Design the web that keeps the two carbon caps of a wing panel's spar apart. There are two panels per aircraft, so 120 a year.

Stations are measured across the span from the panel's root, heights from its flat underside. The panel is 1,660 mm long, and the spar is swept by 5.7°.
- The lower cap's top is 4.6 mm up. The upper cap's underside falls from 68.5 mm at the root to 44.7 mm at the tip. Both caps are 16 mm wide.
- Ribs start at 0, 200, 401, 660, 900, 1,110, 1,380 and 1,654 mm. They are 6, 6, 9, 3, 3, 3, 3 and 6 mm thick. The web is lowered onto them, and they are slotted down to 22 mm.

Shear at 3.8 g: 3.5 kN in the first 200 mm, where a joiner tube hands over its load, and 650 N at 660 mm.

A 6 mm plywood web, laser-cut in one piece, follows the taper between the caps. The caps take the bending, so the web needs only shear strength and enough edge for glue.

Slots from below, which reach 22 mm above the wing's underside, drop over the ribs. They are 0.4 mm wider than the rib on each side, because the ribs cross at 5.7°.

The root bay is the hard one. Above the slot at 200 mm about 44 mm of web is left, so 6 mm alone would bear 3,500 ÷ (44 × 6) = 13 MPa. Birch plywood is rated at about 9.5 MPa in panel shear, so that is some 40% too much. A 4 mm birch plywood doubler between the caps is therefore glued to the web's rear face, clear of the joiner tube, from the root to just short of the rib at 401 mm. The doubler's slots are 0.8 mm wider than the rib on each side, because it lies further from the web's middle. That gives 3,500 ÷ (44 × 10) = 8.0 MPa. This leaves little to spare, so the web has no holes inboard of 660 mm, and the root needs a proof load. I ask the ribs' designer to make the slots in the first two ribs 4 mm wider toward the rear, to let the doubler in. The model below is the port web; the starboard one is cut alike, and has its doubler glued to the other face.

Further out the shear is small. There I cut 22 mm holes, 50 mm apart, along the mid-height. At 660 mm the web is 54 mm high, and 650 ÷ ((54 − 22) × 6) = 3.4 MPa. The web stops 1 mm short at each end.

The model, in CadQuery:

```python
"""Panel spar."""

from math import atan2, cos
import cadquery as cq

SKIN = 0.6
PLY_THIN = 3
PLY = 6
PLY_THICK = 9
PANEL = 1660
PANEL_RIBS = [(0, PLY), (200, PLY), (401, PLY_THICK), (660, PLY_THIN), (900, PLY_THIN), (1110, PLY_THIN), (1380, PLY_THIN), (PANEL - PLY, PLY)]
SPAR_YS = (-395, -230)
SPAR_TOPS = (68.5, 44.7)
SPAR_LAP = 22
CAP_T = 4
WEB_HOLE = 22
WEB_HOLE_PITCH = 50
DOUBLER_T = 4


def along_panel(pair, x):
    return pair[0] + (pair[1] - pair[0]) * x / PANEL


SPAR_SWEEP = atan2(SPAR_YS[1] - SPAR_YS[0], PANEL)

length = PANEL / cos(SPAR_SWEEP)


def outline(x0, x1):
    """The spar's side view between two stations along it."""
    top0, top1 = (along_panel(SPAR_TOPS, x * cos(SPAR_SWEEP)) for x in (x0, x1))
    return [(x0, SKIN + CAP_T), (x1, SKIN + CAP_T), (x1, top1), (x0, top0)]


def notch(x, t, gap):
    """The slot for a rib, open at the bottom."""
    width = t / cos(SPAR_SWEEP) + 2 * gap
    return (
        cq.Workplane("XY")
        .box(width, SPAR_LAP, 4 * PLY, centered=(False, False, True))
        .translate((x / cos(SPAR_SWEEP) - gap, 0, 0))
    )


web = cq.Workplane("XY").polyline(outline(1, length - 1)).close().extrude(PLY / 2, both=True)
for x, t in PANEL_RIBS:
    web = web.cut(notch(x, t, 0.4))
for (inner, _), (outer, _) in zip(PANEL_RIBS[3:], PANEL_RIBS[4:]):
    middle = (inner + outer) / 2
    holes = (
        cq.Workplane("XY", origin=(middle / cos(SPAR_SWEEP), (SKIN + CAP_T + along_panel(SPAR_TOPS, middle)) / 2, 0))
        .rarray(WEB_HOLE_PITCH, 1, (outer - inner) // WEB_HOLE_PITCH, 1)
        .circle(WEB_HOLE / 2)
        .extrude(PLY, both=True)
    )
    web = web.cut(holes)

# the root's doubler, on the port web's rear face
doubler = (
    cq.Workplane("XY")
    .workplane(offset=-PLY / 2)
    .polyline(outline(1, PANEL_RIBS[2][0]))
    .close()
    .extrude(-DOUBLER_T)
)
for x, t in PANEL_RIBS[:2]:
    doubler = doubler.cut(notch(x, t, 0.8))

result = web.union(doubler)
```
